On each side of a pool cleaner one roller is driven by gears. This endless track passes the drive on to the other roller, and helps the machine over edges.

Datum: midway between the rollers at floor level.

- End wheels: axes at x ±156, height 41; drums 58 mm across with 13 grooves, 3.4 mm deep, on their inner 10.6 mm of width.
- Free wheels, 32 mm across: x ±76.9 at height 80.8, and x ±52 at height 26.5. They touch only the outer 8 mm of the track.
- Width between the end wheel's flange and a foam ring: 19.4 mm.
- Pull to pass on: 18 N, at 15 m/min, in both directions.
- There is no tensioner. It is fitted by hand over a flange 72 mm across.
- The rollers carry the machine on a flat floor, so the track must stay just clear of it.
- Sand, chlorine; 40,000 a year.

With no tensioner, the track has to be its own spring. It is moulded endless in TPU, 18 mm shorter than its 824 mm path. Stretched by 2.2 %, its 18 × 3 mm band pulls with about 30 N, taking a stiffness near 25 MPa. But TPU that is held stretched can lose about half its pull in time, which leaves 15 N. When 18 N is passed on, the slack run loses 9 N, so it still has 6 N then and stays tight. A track only 9 mm short would start at 15 N and fall to 7.5 N. That is too little, and the slack run would sag toward the floor. TPU also stretches over the flange by hand: with the teeth riding on the flange it is stretched by 6 % at most, which takes about 80 N.

There are 56 teeth inside. They are moulded 14.4 mm apart, evenly along the shortened line, and stretch to the end wheels' pitch of 14.7 mm. They are 3 mm high and cover only the inner 9 mm of the width. The outer strip stays plain, so the free wheels roll on it smoothly.

The even spacing matters. If the teeth's spacing lost all the shortness in the bends, six teeth moulded round an end would span only 68 mm when stretched, where the grooves need 73.7 mm. The grooves have 1.2 mm of play, so these teeth would ride up. Evenly spaced, six teeth span 73.6 mm.

The 18 mm width leaves 1.4 mm of side play for sand.

Outside, 4.5 mm lugs stand opposite the teeth. They hang 3 mm above a flat floor at the lower wheels and bite only on edges, or where the rollers sink in.

CAD program (FreeCAD, mm):

```python
"""Track. Moulded short, and stretched over its wheels.

x runs from midway between the rollers, y is the height above the floor, z the distance out from the machine's middle."""

import math
import FreeCAD as App
import Part
from FreeCAD import Vector

TRACK_IN, TEETH_OUT, TRACK_OUT = 184, 193, 202
ROLLER_X = 156
ROLLER_H = 41
SUPPORT_X, SUPPORT_H, WHEEL_D = 52, 26.5, 32
BAND, LUG, TOOTH = 3, 4.5, 3  # track: thickness, outer lugs, inner teeth
TRACK_R, WHEEL_GROOVES = 30.5, 13  # pitch radius on the end wheels
TRACK_SHORT = 2.8  # drawn this far into its wheels: it is 18 mm short, and runs under about 30 N of tension when new, 15 N later
PINION_Z, LARGE_Z = 12, 24
IDLER_Z = 20
MOTOR_H = 83
LARGE_ANGLE, IDLER_ANGLE = 16, -16  # from the pinion to a large gear, and on to the first idler


def polar(r, degrees, about=(0, 0)):
    return (about[0] + r * math.cos(math.radians(degrees)), about[1] + r * math.sin(math.radians(degrees)))


def heading(a, b):
    return math.degrees(math.atan2(b[1] - a[1], b[0] - a[0]))


def flip(point):
    return (-point[0], *point[1:])


PINION_AT = (0, MOTOR_H)
ROLLER_AT = (ROLLER_X, ROLLER_H)
SUPPORT_AT = (SUPPORT_X, SUPPORT_H)
LARGE_AT = polar(PINION_Z + LARGE_Z, LARGE_ANGLE, PINION_AT)
GUIDE_AT = polar(LARGE_Z + IDLER_Z, IDLER_ANGLE, LARGE_AT)  # the first idler and a guide wheel share a stub


def outline(corners, z=0.0):
    """A closed line through corners (x, y, radius)."""
    points = [Vector(c[0], c[1], z) for c in corners]
    bends = []
    for k, p in enumerate(points):
        a, b = (p - points[k - 1]).normalize(), (points[(k + 1) % len(points)] - p).normalize()
        turn = math.atan2(a.cross(b).z, a.dot(b))
        r = corners[k][2] if len(corners[k]) > 2 else 0
        leg = r * math.tan(abs(turn) / 2)
        bends.append((p - a * leg, p + (b - a).normalize() * (r / math.cos(turn / 2) - r), p + b * leg) if r else (p,))
    edges = []
    for bend, following in zip(bends, bends[1:] + bends[:1]):
        if len(bend) > 1:
            edges.append(Part.Arc(*bend).toShape())
        edges.append(Part.LineSegment(bend[-1], following[0]).toShape())
    return Part.Wire(edges)


def prism(corners, z0, z1):
    """The outline at z0, drawn to z1."""
    return Part.Face(outline(corners, z0)).extrude(Vector(0, 0, z1 - z0))


def track_path():
    """The pitch line as steps (centre, radius, from, to) round the wheels, anticlockwise; angles point outward."""
    small = (WHEEL_D + BAND) / 2
    wheels = [(ROLLER_AT, TRACK_R), (GUIDE_AT, small), (flip(GUIDE_AT), small), (flip(ROLLER_AT), TRACK_R), (flip(SUPPORT_AT), small), (SUPPORT_AT, small)]
    leave = [heading(a, b) - math.degrees(math.acos((ra - rb) / math.dist(a, b))) for (a, ra), (b, rb) in zip(wheels, wheels[1:] + wheels[:1])]
    return [(c, r, leave[k - 1], leave[k - 1] + (leave[k] - leave[k - 1]) % 360) for k, (c, r) in enumerate(wheels)]


def track_line(out=0.0):
    path, edges, out = track_path(), [], out - TRACK_SHORT
    for (c, r, a, b), (c2, r2, a2, _) in zip(path, path[1:] + path[:1]):
        start, middle, end = (Vector(*polar(r + out, t, c), TRACK_IN) for t in (a, (a + b) / 2, b))
        edges.append(Part.Arc(start, middle, end).toShape())
        edges.append(Part.LineSegment(end, Vector(*polar(r2 + out, a2, c2), TRACK_IN)).toShape())
    return Part.Wire(edges)


def lug_places():
    """(point, outward angle) of each lug, evenly spaced along the shortened line: stretched, they take the grooves' pitch."""
    path, length = [(c, r - TRACK_SHORT, a, b) for c, r, a, b in track_path()], track_line().Length
    count = round(track_line(TRACK_SHORT).Length / (2 * math.pi * TRACK_R / WHEEL_GROOVES))  # from the stretched length
    places, run = [], 2.5
    for (c, r, a, b), (c2, r2, a2, _) in zip(path, path[1:] + path[:1]):
        arc, straight = r * math.radians(b - a), math.dist(polar(r, b, c), polar(r2, a2, c2))
        while run < arc + straight:
            angle = min(a + math.degrees(run / r), b)
            places.append((polar(max(run - arc, 0), angle + 90, polar(r, angle, c)), angle))
            run += length / count
        run -= arc + straight
    return places


lug = [(0, -3.2), (BAND / 2 + LUG, -2.2, 1.2), (BAND / 2 + LUG, 2.2, 1.2), (0, 3.2)]
tooth = [(0, 3.1), (-BAND / 2 - TOOTH, 1.6, 0.6), (-BAND / 2 - TOOTH, -1.6, 0.6), (0, -3.1)]

width = Vector(0, 0, TRACK_OUT - TRACK_IN)
track = Part.Face(track_line(BAND / 2)).extrude(width).cut(Part.Face(track_line(-BAND / 2)).extrude(width))

lugs = []
for at, angle in lug_places():
    place = App.Placement(Vector(*at, 0), App.Rotation(Vector(0, 0, 1), angle)).toMatrix()
    lugs.append(prism(lug, TRACK_IN, TRACK_OUT).transformed(place))
    lugs.append(prism(tooth, TRACK_IN, TEETH_OUT).transformed(place))

result = track.multiFuse(lugs).removeSplitter()
Part.show(result)
```
